Rock squeezed in a jaw crusher also grinds along the chamber's side walls. This liner protects the upper part of the right-hand wall. Here y runs forward from the shaft's axis and z up from the machine's sole.
- Wall bed: flat, 525 mm from the machine's middle. It spans y 240 to 600 from z 825 down to 720; below that its rear edge slopes to y 340 at z 440.
- The chamber must be 1000 mm wide between its liners. The swinging jaw, 986 mm wide, passes between them.
- Fixed jaw plate: its edge strip faces the liner at y 592. No contact.
- A separate lower liner ends at z 437. No contact.
- Wall holes, 22 mm, at (y, z) = (400, 700), (520, 700) and (500, 500).
- Granite and basalt up to 250 MPa, in lumps up to 200 mm.
- Must stay held while it wears thin.
- Yearly need: 40.

Between the bed at 525 mm and the chamber's side at 500 mm there is room for 25 mm of wear metal, and the liner uses all of it. It is cast in 42CrMo4 and hardened against the grinding rock.

The outline follows the bed's top and rear edges. It stops 3 mm short of the fixed plate and of the lower liner, and a rough casting then goes in without fitting. The edges lean 2 degrees to leave the mould.

Fastening is the main question, because the face wears away. I use M20 bolts with tapered square heads, in cast pockets that narrow from 42 mm square at the face to 22 mm at the back. The heads start 5 mm under the new face. With 15 mm worn off, the pocket is still 30 mm wide at the surface and 22 mm behind, so the taper still grips. The square also keeps the bolt from turning while its nut is tightened outside.

CAD program (CadQuery, mm):

```python
"""Right upper cheek. Its back lies on z = 0, and z points into the chamber; x is the brief's y reversed, and y is the brief's z."""

import cadquery as cq

WALL_TOP = 825
FRONT_IN = 655
EDGE_R = 7
CHEEK = 25
CHEEK_DRAFT = 2
PLATE_THICK = 85
TOOTH_HEIGHT = 22
LINER_HEAD = 38
LINER_TAPER = 0.8
LINER_R = 4
LINER_SINK = 5  # the head lies so far under the new cheek's face
CHEEK_SPLIT, CHEEK_GAP = 440, 3
CHEEK_FRONT = FRONT_IN - PLATE_THICK + TOOTH_HEIGHT - CHEEK_GAP
UPPER_CHEEK = [(CHEEK_FRONT, CHEEK_SPLIT), (CHEEK_FRONT, WALL_TOP), (240, WALL_TOP), (240, 720), (340, CHEEK_SPLIT)]
UPPER_CHEEK_BOLTS = [(400, 700), (520, 700), (500, 500)]


def liner_head(*heights):
    """The square taper of a cheek bolt's head, between two heights over its top."""
    sections = [
        cq.Sketch()
        .rect(LINER_HEAD + LINER_TAPER * z, LINER_HEAD + LINER_TAPER * z)
        .vertices()
        .fillet(LINER_R)
        .moved(cq.Location(cq.Vector(0, 0, z)))
        for z in heights
    ]
    return cq.Workplane("XY").placeSketch(*sections).loft(ruled=True)


outline = UPPER_CHEEK
bolts = UPPER_CHEEK_BOLTS
side = 1

pocket = liner_head(LINER_SINK, LINER_SINK - CHEEK)
points = [(-side * y, z) for y, z in outline][::-side]
back = cq.Sketch().polygon(points + points[:1]).vertices().fillet(EDGE_R)
cheek = cq.Workplane("XY").placeSketch(back).extrude(CHEEK, taper=CHEEK_DRAFT)
for y, z in bolts:
    cheek = cheek.cut(pocket.translate((-side * y, z, CHEEK - LINER_SINK)))

result = cheek
```
